The buyer of a drone frame fits his own autopilot, and this tray holds it above the power board inside the sealed bay. Sizes are from the tray's centre.

- Four fixed posts stand at (±52, ±30) mm. Their screws have shoulders 4 mm in diameter and 4 mm long, under 7 mm heads.
- The autopilot measures up to 80 mm along x by 55 mm along y, and is held with 20 mm straps. It contains an inertial unit and a compass.
- Vibration from six rotors must be kept from it.
- Its leads must be able to pass down through the tray on both sides.
- Other leads rise past the tray at y = ±49, so the free room is 164 × 94 mm.
- The tray must lift out upwards to reach the plugs below.
- 3,000 a year, indoors in a dry bay.

A flat sheet is enough here, since the autopilot is light and its posts are close. Aluminium 5052-H32 doesn't disturb the compass as steel would. It is laser-cut, tumbled to take the edges off and anodised.

The sheet is 1.5 mm thick, which leaves 1.25 mm of the 4 mm shoulder above and below it. Rubber grommets in four 6 mm holes fill that room with their 1.5 mm lips slightly squeezed, so no metal touches the posts.

The outline is 120 × 84 mm with 8 mm corners, clear of the rising leads. Four 22 × 4 mm slots take the straps; their inner edges stand 64 mm apart, just outside the 55 mm autopilot. Two 34 × 10 mm slots, 90 mm apart inside, let its leads down at both ends.

CAD program (build123d, mm):

```python
"""Controller tray."""

import math
from build123d import *

STANDOFF_R = 60
TRAY_X = 60
TRAY_Y = 42
TRAY_T = 1.5
DAMPER_HOLE = 6


def polar(radius, degrees):
    return radius * math.cos(math.radians(degrees)), radius * math.sin(math.radians(degrees))


STANDOFFS = [polar(STANDOFF_R, angle) for angle in (30, 150, 210, 330)]

with BuildPart() as tray:
    with BuildSketch():
        RectangleRounded(2 * TRAY_X, 2 * TRAY_Y, 8)
        with Locations(*STANDOFFS):
            Circle(DAMPER_HOLE / 2, mode=Mode.SUBTRACT)
        with GridLocations(TRAY_X, 2 * TRAY_Y - 16, 2, 2):
            SlotOverall(22, 4, mode=Mode.SUBTRACT)  # straps
        with GridLocations(2 * TRAY_X - 20, 0, 2, 1):
            SlotOverall(34, 10, rotation=90, mode=Mode.SUBTRACT)  # the controller's leads
    extrude(amount=TRAY_T)

result = tray.part
```
